- Joins a three-finger toy claw to the end of a hollow forearm, and guides the plunger that opens it. 100,000 a year.
- Datum: the forearm's end floor, on its axis; z up into the arm, angles from +x (mm).
- Forearm, closing round the part in two halves: floor with a 35 hole, 44.1 inside; hold-down ribs at z 1.8, beyond y ±18.5; key ribs 1.4 wide on ±y, from 19.6 out.
- Plunger: nylon, 8.8 across, foot at z 6.6 (shut) to -0.4 (open). A cam pushes its top with 4.7 N and up to 3 N sideways; with 9.2 N and up to 6 N sideways if a hand holds the fingers shut, as a relief spring then gives way too.
- The cam's lowest sweep: z 16.7.
- Wrist shell: top at z -2.5, with a 9.6 hole on the axis and 5.0 holes at radius 13.4, at -23°, 97° and 217°.
- Palm shell: 2.2 screws from below at those three spots, seats at z -12.8.
- Lamps above must light the wrist below.

The forearm closes sideways round this piece, so its base is a flat disc, 43.6 mm across and 1.7 mm thick, caught between floor and hold-down ribs. Two 1.8 mm slots fit over the key ribs and stop it turning.

The cam's side push would tilt a plunger in a plain hole. I raise a tube to z 13.4, 3.3 mm below the cam. It holds 6.8 mm of the plunger when the claw is shut and more as it opens. The bore is 9.0 mm at its top and widens slightly downward for draft.

Three posts run down through the wrist to the palm's screw seats. They are 4.6 mm at the tip, with 1.75 mm pilots, so the screws clamp the palm against them. Three 7 mm windows between the posts let the light through.

Acetal slides well on the nylon plunger. The mould parts at the disc, with tube and posts drawn opposite ways.

The model, in CadQuery:

```python
"""Claw guide. Lies inside the forearm's end; guides the plunger and carries wrist and palm on three posts.

The origin is the elbow, on the forearm's axis, with Z up the arm: the brief's datum lies at Z = -95.2.
"""

import math
import cadquery as cq

DRAFT = 1.0
PIN_DRAFT = 0.7
SMALL = (2.2, 1.75, 2.5, 4.6, 4.8)
FINGER_ANGLES = (-83, 37, 157)
PIVOT_Z = -108
PLUNGER_D = 8.8
GUIDE_Z = (-95.2, -93.5)
POST_R = 13.4


def tan(degrees):
    return math.tan(math.radians(degrees))


def polar(r, degrees):
    return r * math.cos(math.radians(degrees)), r * math.sin(math.radians(degrees))


def level(z):
    return cq.Workplane("XY", origin=(0, 0, z))


def post_spots():
    return [polar(POST_R, a + 60) for a in FINGER_ANGLES]


low, high = GUIDE_Z

plate = level(low).circle(43.6 / 2).extrude(high - low, taper=DRAFT)
sleeve = level(high - 0.5).circle((PLUNGER_D + 3.4) / 2).extrude(12.2, taper=PIN_DRAFT)
posts = level(PIVOT_Z).pushPoints(post_spots()).circle(SMALL[3] / 2).extrude(low + 0.5 - PIVOT_Z, taper=-PIN_DRAFT)

# the plunger's bore is PLUNGER_D + 0.2 at the top and widens downwards
bore_length = high + 11.8 - (low - 1)
bore_r = (PLUNGER_D + 0.2) / 2 + tan(PIN_DRAFT) * bore_length
bore = level(low - 1).circle(bore_r).extrude(bore_length, taper=PIN_DRAFT)
post_holes = (
    level(PIVOT_Z - 0.2)
    .pushPoints(post_spots())
    .circle(SMALL[1] / 2)
    .extrude(low - 1 - (PIVOT_Z - 0.2), taper=PIN_DRAFT)
)

# keys; windows for the light
keys = level(low - 1).pushPoints([(0, -22.2), (0, 22.2)]).rect(1.8, 5.6).extrude(high - low + 2)
windows = level(low - 1).pushPoints([polar(12, a) for a in FINGER_ANGLES]).circle(7 / 2).extrude(high - low + 2)

result = plate.union(sleeve).union(posts).cut(bore).cut(post_holes).cut(keys).cut(windows)
```
